A dispenser's bar lifts this part by 14 mm to pump foam, which leaves at its lower tip. Heights are from that tip, at rest. The bar has a 16 mm hole and lifts a flange 32 mm across, from 17.5 to 20.5, with up to 60 N. A 27 mm spring stands on the flange. A guide, 19.2 mm at its top, surrounds the stem from 40.5 to its end at 53.

Four parts press into the bore: a mesh sleeve, 11.1 mm across, from 15.2 up, with a 0.2 mm mesh under it and a 13 mm band at 21.7; a mixer, 15.5 mm, with its top at 33.1; a soap piston's disc, 15.9 mm, with its top at 40.6; and the air piston's 17 mm plug, from 50.2 to 53. That piston also has a groove, 16 mm across at its bottom, with its catch at 42.9. 100,000 a year, in soap.

Everything inside goes in from the top, so the bore steps down toward the tip: 16.9, 15.8, 15.4 and 11 mm, each 0.1 mm under the part that it grips. A 45° ring bead, 0.3 mm high, catches the air piston's groove and pulls it down on the return.

I mould it in PP, parted at the flange. Two slides form the stem, so it can be a parallel 19 mm, with 0.1 mm of play all round at the guide's top. Their seams lie on two flats, 0.08 mm deep, and can't rub there. The slides open first, which leaves the stem free to swell as its bead strips off the core.

The flange is solid. Even if the bar bears only at its edge, 60 N × 6.5 mm over the 59.7 mm round the stem gives 4.4 MPa. Below it the nozzle narrows from 14 to 9.4 mm, clear of the bar's hole.

The part in CadQuery (millimetres):

```python
"""Plunger."""

import cadquery as cq

WALL = 1.2
ROOT_R = 0.3
GRIP_L, GRIP_TAPER, LEAD_IN, BEAD, BEAD_L = 2.8, 0.03, 0.4, 0.3, 2
END_PLAY = 0.3  # where the lengths of several pieces add up
TIP_R, TIP_L, NOZZLE_R, NOZZLE_L, SWELL_H = 4.7, 6.5, 7, 17.5, 13
FLANGE_R, FLANGE_T, FLANGE_EDGE_R, STEM_R = 16, 3, 1, 9.5
MOUTH_R, CATCH_R, SEAT_R, SEAM_FLAT = 8.45, 8.3, 7.9, 0.08
SPRING_Z = NOZZLE_L + FLANGE_T
RETAINER_Z = 40.5
GUIDE_L = 12.5
PISTON_Z = RETAINER_Z + GUIDE_L
BELL_H = 7.2
DISC_T = 1.5
MESH_Z = 15
MESH_T = 0.2
SLEEVE_R = 5.5
SLEEVE_L = 13
INSERT_R = 7.7
INSERT_H = 4.7
DECK_H = 2.7
GROOVE_H = 0.8
INSERT_Z = MESH_Z + SLEEVE_L + 2 * MESH_T
BELL_Z = INSERT_Z + DECK_H + GROOVE_H
SPIGOT_L = PISTON_Z - BELL_Z - BELL_H - DISC_T - END_PLAY
CATCH_H = 2 - SPIGOT_L


def profile(corners):
    """A closed sketch through corners (u, v); a third number rounds that corner."""
    sketch = cq.Sketch().polygon([corner[:2] for corner in corners + corners[:1]])
    for u, v, *radius in corners:
        if radius:
            sketch.reset().vertices(cq.selectors.NearestToPointSelector((u, v, 0))).fillet(*radius)
    return sketch.reset()


def snap_bead(r, catch, depth):
    """A ring bead, or its groove, from the 45 degree catch up over the lead-in; a negative depth points inward."""
    return [(r, catch), (r + depth, catch + abs(depth)), (r + depth, catch + 2 * abs(depth)), (r, catch + BEAD_L)]


disc, insert = PISTON_Z - SPIGOT_L, INSERT_Z + INSERT_H
body = cq.Workplane("XZ").placeSketch(profile([
    (TIP_R - WALL, 0), (TIP_R, 0, 0.4), (TIP_R + 0.2, TIP_L, 8), (NOZZLE_R - 0.4, SWELL_H, 12),  # nozzle
    (NOZZLE_R, NOZZLE_L, 0.4), (FLANGE_R, NOZZLE_L, FLANGE_EDGE_R), (FLANGE_R, SPRING_Z, FLANGE_EDGE_R),  # drive flange
    (STEM_R, SPRING_Z, 0.5), (STEM_R, PISTON_Z, ROOT_R),  # parallel stem
    (MOUTH_R + 0.2, PISTON_Z), (MOUTH_R, PISTON_Z - LEAD_IN), (MOUTH_R - GRIP_TAPER, PISTON_Z - GRIP_L),  # seat of the air piston
    *snap_bead(CATCH_R, PISTON_Z + CATCH_H, -BEAD)[::-1], (CATCH_R - 0.05, disc + 0.8),
    (SEAT_R, disc), (SEAT_R - GRIP_TAPER, disc - GRIP_L),  # seat of the soap piston
    (INSERT_R, insert), (INSERT_R - GRIP_TAPER, insert - GRIP_L),  # seat of the mixing insert
    (INSERT_R - 0.25, SPRING_Z, ROOT_R), (SLEEVE_R + 0.2, SPRING_Z - 1, 0.6),
    (SLEEVE_R, MESH_Z + GRIP_L), (SLEEVE_R, MESH_Z), (SLEEVE_R - 0.7, MESH_Z),  # seat of the mesh sleeve
    (SLEEVE_R - 0.8, SWELL_H - 2), (TIP_R - 1, TIP_L),
])).revolve(360, (0, 0, 0), (0, 1, 0))

seams = (
    cq.Workplane("XY", origin=(0, 0, SPRING_Z + FLANGE_T))  # the seams clear the guide
    .polarArray(STEM_R - SEAM_FLAT, 0, 360, 2)
    .box(WALL, STEM_R, PISTON_Z, centered=(False, True, False))
)

result = body.cut(seams)
```
